Design the plate that closes the back of a robot joint's motor and holds the shaft's fixed bearing. Datum: the rear face of the motor can; front is toward the motor. Sizes in mm. Angles run anticlockwise, seen from behind.

- Can: 130.05 bore, 147 outside, four M4 threads on a 138.5 circle from 22.5°. The winding ends 8 in front of the datum.
- Bearing 50 x 65 x 7, front face 3.1 in front of the datum. It takes 615 N both ways. A ring with six M3 screws on a 74 circle, from 30°, clamps it from the front and needs it 0.1 proud.
- Brake, 94 across, seated 8 behind the datum: three M4 screws on an 82 circle, from 0°. A snap ring 53.4 across turns with the shaft, just behind the bearing.
- A table over the brake, centred on this plate, bore 96.02: four M3 screws on a 108 circle from 37°, seat 6 behind the datum.
- A wire post, M3, on a 139 circle at 158°.

400 a year.

Bearing, can and brake table must share one axis, so this is a turned part, in 6061-T6 for low weight and good heat flow.

A pilot of 130 mm, 3 mm long, centres it in the can. The bearing's seat is 65.01 mm and 6.9 mm deep, which leaves the 7 mm bearing 0.1 mm proud for its clamp ring, but only at its full width. A bearing of this size may be 0.12 mm narrower; it then lies 0.02 mm below the face, and the ring doesn't clamp it. Before the plate is made, its front face must go back by 0.12 mm, for a seat 6.78 mm deep, so that even the narrowest bearing stands 0.1 mm proud. Behind it the bore narrows to 60 mm. That ledge carries 615 N on about 490 mm², or 1.3 MPa, and still clears the snap ring by 3.3 mm all round.

At the rear, a raised face of 96 mm, 2 mm high, seats the brake and centres the table; the outer rim, which is screwed to the can, is 6 mm thick. Near the bearing the plate is 11 mm thick, so the brake's M4 and the clamp ring's M3 threads run right through and need no blind tapping. All holes are drilled in a jig after turning.

The part in OpenSCAD (millimetres):

```openscad
// Large rear plate. The datum, the can's rear face, is at z = 132; z points to the rear.

$fn = 180;

CLEAR_4 = 4.5;
LEAD_IN = 0.5;
BEARING_FIT = 0.01;
BALL_W = 7;
PLATE_PILOT = 3;
PLATE_T = 8;
RETAINER_NIP = 0.1;
RETAINER_SCREWS = 6;
CARRIER_PILOT = 2;
CARRIER_TURN = 37;
LEAD_POST_TURN = 158;

stator_d = 130;
can_d = 147;
ball_d = 65;
plate_d = 147;
plate_screw = 4;
brake_d = 94;
brake_pcd = 82;
board_pcd = 108;

// stations along the axis
plate_z = 129;
snap_z = plate_z - RETAINER_NIP + BALL_W;
can_end = plate_z + PLATE_PILOT;
brake_z = can_end + PLATE_T;
rim_z = brake_z - CARRIER_PILOT;
plate_pcd = (can_d + stator_d) / 2;

eps = 0.5;

// Through holes on a bolt circle
module drilled(pcd, count, d, start = 0) {
    for (k = [0 : count - 1])
        rotate([0, 0, start + k * 360 / count])
            translate([pcd / 2, 0, plate_z - eps])
                cylinder(d = d, h = brake_z - plate_z + 2 * eps);
}

// The rear bearing is the fixed one: it takes the wave generator's thrust both ways,
// next to the brake and the encoder.
module plate_profile() {
    bore = (ball_d + BEARING_FIT) / 2;
    spigot = stator_d / 2;
    rim = plate_d / 2;
    pilot = (brake_d + 2) / 2;
    lip = (ball_d - 5) / 2;
    pilot_chamfer = 0.3;

    polygon([
        [bore, plate_z + LEAD_IN],
        [bore + LEAD_IN, plate_z],
        [spigot - LEAD_IN, plate_z],
        [spigot, plate_z + LEAD_IN],
        [spigot, can_end],
        [rim - LEAD_IN, can_end],
        [rim, can_end + LEAD_IN],
        [rim, rim_z - LEAD_IN],
        [rim - LEAD_IN, rim_z],
        [pilot, rim_z],
        [pilot, brake_z - pilot_chamfer],
        [pilot - pilot_chamfer, brake_z],
        [lip + LEAD_IN, brake_z],
        [lip, brake_z - LEAD_IN],
        [lip, snap_z],
        [bore, snap_z]
    ]);
}

difference() {
    rotate_extrude() plate_profile();

    // plate screws
    drilled(plate_pcd, 4, CLEAR_4, 22.5);
    // brake screws
    drilled(brake_pcd, 3, plate_screw);
    // carrier screws
    drilled(board_pcd, 4, 3, CARRIER_TURN);
    // lead post, for the motor's leads
    drilled(plate_d - 8, 1, 3, LEAD_POST_TURN);
    // retainer screws
    drilled(ball_d + 9, RETAINER_SCREWS, 3, 180 / RETAINER_SCREWS);
}
```
